Lowest plate of a 250 g quadcopter: it closes the clamp on four arms and carries the camera cage at the nose.

- Datum: aircraft centre; x aft, y right, mm.
- Arms lie on top, 3 mm thick and about 9 mm wide where they leave the clamp, at 57° to the x axis, starting 5 mm out. M2 screws pass up through plate and arms at (±4.36, ±6.71) and (±10.89, ±16.77), with 4 mm heads below.
- Camera cage: two upright cheeks stand on the plate, with M2 threads at (-49.5, ±12.5) and (-42, ±12.5), driven from below.
- A board screw in the deck above has its hexagon socket facing down at (-21, 0). A key must reach it.
- Loads: 100 N down on one motor, 75 mm out, in a crash; a 16 g camera in flight.
- Grass, dust, dry weather.
- 3,000 a year.

One flat plate can do both jobs, so I rout it from 2.5 mm carbon-epoxy laminate with plies in four directions.

Each arm gets a lobe 9 mm wide that reaches 27 mm from the centre. That leaves 48 mm of arm free to bend under a downward blow. The blow puts 100 x 70/22 = 318 N on the lobe's end. Across the outer screw's hole, 7 mm further in, that is 2,230 N mm on (9 - 2.2) x 2.5²/6 = 7.1 mm³, or about 310 MPa. Phenolic laminate breaks at 100 to 150 MPa in bending, so a lobe of that would be likely to crack. The contact should shift inward as the lobe gives, but a drop test must show it, and the plate can't rely on it. So the carbon-epoxy must be rated for at least 450 MPa in bending along the arms, which is 1.4 times the stress. The plate then weighs about 8 g, 1 g more than in phenolic, and the router needs diamond-coated cutters and dust extraction.

Forward of the arms the plate runs 24 mm wide, then widens to 30 mm to back the four cage screws. A window between the cheeks saves weight where no screw pulls. A 2.2 mm hole at (-21, 0) lets the key through to the board's front screw.

CAD program (CadQuery, mm):

```python
"""Bottom plate. Carries the camera cage, and clamps the arm roots from below."""

import math
import cadquery as cq

M2_CLEAR = 2.2
DECK_T = 2.5  # carbon-epoxy laminate, at least 450 MPa in bending along the arms
CORNER_R = 1
ARM_ANGLE = 57
ARM_SCREWS = (8, 20)  # along the arm
ROOT_W = 9
ROOT_SIDE = 14.5
LOBE_L = 27
LOBE_BEVEL = 1.6
BOTTOM_TAIL = 12.5
CHEEK_BOTTOM_SCREWS = [(-49.5, 12.5), (-42, 12.5)]
BOTTOM_NOSE = [(-51, 3.5, 2), (-55.3, 7.5), (-55.3, 11.3), (-52, 15), (-38, 15), (-35, 12, 2), (-17, 12, 2)]
BOTTOM_WINDOW = [(-47.5, 3), (-45.5, 6), (-40, 6), (-37, 2)]
BOARD_X = -3
BOARD_TURN = 45
BOARD_PATTERN = 25.5


def polar(length, angle, across=0):
    """The point so far along a direction, and so far to its left."""
    c, s = math.cos(math.radians(angle)), math.sin(math.radians(angle))
    return length * c - across * s, length * s + across * c


def on_arm(along, across=0):
    """A corner on the rear right arm."""
    return polar(along, ARM_ANGLE, across)


def flipped(corners, sx=1, sy=-1):
    return [(sx * x, sy * y, *r) for x, y, *r in corners]


def both_sides(half):
    """A whole outline from its right half."""
    return [*half, *flipped([c for c in half if c[1]])[::-1]]


def pairs(*points):
    return [(x, side * y) for x, y in points for side in (1, -1)]


def outline(corners, radius=CORNER_R):
    """A closed wire through the corners, each rounded."""
    points, arcs = [cq.Vector(c[0], c[1], 0) for c in corners], []
    for k, corner in enumerate(corners):
        here, r = points[k], corner[2] if len(corner) > 2 else radius
        back, on = (points[k - 1] - here).normalized(), (points[(k + 1) % len(points)] - here).normalized()
        half = math.acos(max(-1, back.dot(on))) / 2
        arcs.append((
            here + back * (r / math.tan(half)),
            here + (back + on).normalized() * (r / math.sin(half) - r),
            here + on * (r / math.tan(half)),
        ))
    wire = cq.Workplane("XY").moveTo(arcs[-1][-1].x, arcs[-1][-1].y)
    for start, middle, end in arcs:
        wire = wire.lineTo(start.x, start.y).threePointArc((middle.x, middle.y), (end.x, end.y))
    return wire.close()


def on_board(u, v):
    x, y = polar(u, BOARD_TURN, v)
    return BOARD_X + x, y


QUARTERS = [(-1, -1), (1, -1), (1, 1), (-1, 1)]  # front left, rear left, rear right, front right
ARM_HOLES = [(sx * on_arm(r)[0], sy * on_arm(r)[1]) for sx, sy in QUARTERS for r in ARM_SCREWS]
BOARD_HOLES = [(sx * BOARD_PATTERN / 2, sy * BOARD_PATTERN / 2) for sx, sy in QUARTERS]
STACK_HOLES = [on_board(*p) for p in BOARD_HOLES]


def lobe(length):
    """The corners of a plate where it runs out along the rear right arm."""
    return [on_arm(*corner) for corner in both_sides([(length - LOBE_BEVEL, ROOT_W / 2), (length, ROOT_W / 2 - LOBE_BEVEL)])]


rear = lobe(LOBE_L)
half = [*BOTTOM_NOSE[:-1], (-14.5, BOTTOM_NOSE[-1][1], 2), *flipped(rear, -1, 1)[::-1], (-5.4, 16.6, 10), (0, ROOT_SIDE - 1, 6), (5.4, 16.6, 10), *rear, (14, 13, 10), (BOTTOM_TAIL, 3)]
holes = (
    cq.Workplane("XY")
    .pushPoints([*ARM_HOLES, *pairs(*CHEEK_BOTTOM_SCREWS), min(STACK_HOLES)])  # the last lets a key at the board's front screw
    .circle(M2_CLEAR / 2)
    .extrude(DECK_T)
)
plate = (
    outline(both_sides(half))
    .extrude(DECK_T)
    .cut(outline(both_sides(BOTTOM_WINDOW), 1.5).extrude(DECK_T))
    .cut(holes)
)

result = plate
```
